A robot's forearm rolls on a hollow shaft that comes out of an oil-filled gear case. Something has to hold the shaft's lip seal at the front of that case.

- Seal: 90 x 110 x 12 mm, pressed in, running on the shaft's 90 mm land.
- The case front is a flat machined face, 152 mm across, with six M5 threads on a 132 mm circle, two of them level with the shaft's axis. A 100 mm bearing lies flush in its middle and must not be touched.
- The forearm's flat rear face turns 24 mm in front of the case, and nothing may rub on it.
- Oil must not pass between this part and the case. Flange sealant is allowed.
- The part carries no load beyond the seal's press fit.
- A dimple in the forearm's underside, near its rear face, marks the zero of the roll. This part carries the dimple that it lines up with, straight below the shaft's axis.
- Quantity: 60 a year. Keep it light, because the elbow carries it.

With only a seal to hold, aluminium is enough, and a ring turned from 6061 tube wastes little. It is 150 mm across and 22 mm high, which leaves 2 mm to the turning forearm.

The seal's seat is 110 mm across and 13 mm deep, so the 12 mm seal lies just below the rim. Under it a lip with a 100 mm bore gives the seal a shoulder and stays off the bearing. The back is one flat face for the sealant.

Six M5 heads sit in counterbores 11 mm deep, with 11 mm of metal left under them, so they stay clear of the forearm. The outer edge is bevelled to 142 mm at the front, and the counterbores just reach that edge.

The zero mark is a 3 mm dimple in the front face, midway between two screws. The six screws would also let the ring on in five wrong positions, so the fitter turns the dimple to the bottom.

There is no spigot. The screw holes allow 0.25 mm of shift, so the fitter has to centre the ring on the shaft before he tightens it.

CAD program (FreeCAD, mm):

```python
"""J4 seal carrier."""

import FreeCAD as App
import Part
from FreeCAD import Vector
import math

CENTRE = (0, 0)
LEAD = 0.5  # lead-in chamfer of seats, spigots and shaft ends
CLEAR = {3: 3.4, 4: 4.5, 5: 5.5, 6: 6.6, 8: 9, 10: 11, 12: 13, 16: 18}
COUNTERBORE = {3: 6.5, 4: 8, 5: 10, 6: 11, 8: 15}
JIG_POINT = 118
ZERO_MARK = (3, 2)  # diameter and depth: a pair lines up across each joint at its zero
AXIS = Vector(0, 0, 1)
SEAM = 200  # keeps the seams clear of the points where the counterbores touch the ring's top edge


def polar(radius, angle, at=CENTRE):
    return (at[0] + radius * math.cos(math.radians(angle)), at[1] + radius * math.sin(math.radians(angle)))


def bolt_circle(pcd, count, start=0, at=CENTRE):
    return [polar(pcd / 2, start + 360 * k / count, at) for k in range(count)]


def turned(profile):
    """A ring about z from its (diameter, level) profile."""
    places = [Vector(d / 2, 0, level) for d, level in profile]
    section = Part.Face(Part.makePolygon(places + places[:1]))
    section.rotate(Vector(0, 0, 0), AXIS, SEAM)
    return section.revolve(Vector(0, 0, 0), AXIS, 360)


def hole(at, d, top, bottom):
    cutter = Part.makeCylinder(d / 2, top - bottom, Vector(at[0], at[1], bottom))
    cutter.rotate(Vector(at[0], at[1], 0), AXIS, SEAM)
    return cutter


def zero_mark(at, level):
    d, depth = ZERO_MARK
    bottom = level - depth
    tip = d / 2 / math.tan(math.radians(JIG_POINT / 2))
    cone = Part.makeCone(0, d / 2, tip, Vector(at[0], at[1], bottom - tip))
    cone.rotate(Vector(at[0], at[1], 0), AXIS, SEAM)
    return [hole(at, d, level + 1, bottom), cone]


J4_SEAL = (90, 110, 12)
RING_SCREWS = bolt_circle(132, 6)
J4_RING = [
    (100, LEAD),
    (100 + 2 * LEAD, 0),
    (150 - 2 * LEAD, 0),
    (150, LEAD),
    (150, 14),
    (142, 22),
    (J4_SEAL[1] + 2 * LEAD, 22),
    (J4_SEAL[1], 22 - LEAD),
    (J4_SEAL[1], 9),
    (100 + 2 * LEAD, 9),
    (100, 9 - LEAD),
]

cuts = [hole(at, COUNTERBORE[5], 22, 11) for at in RING_SCREWS]
cuts += [hole(at, CLEAR[5], 11, 0) for at in RING_SCREWS]
cuts += zero_mark((0, -62), 22)

piece = turned(J4_RING)

result = piece.cut(cuts)
Part.show(result)
```
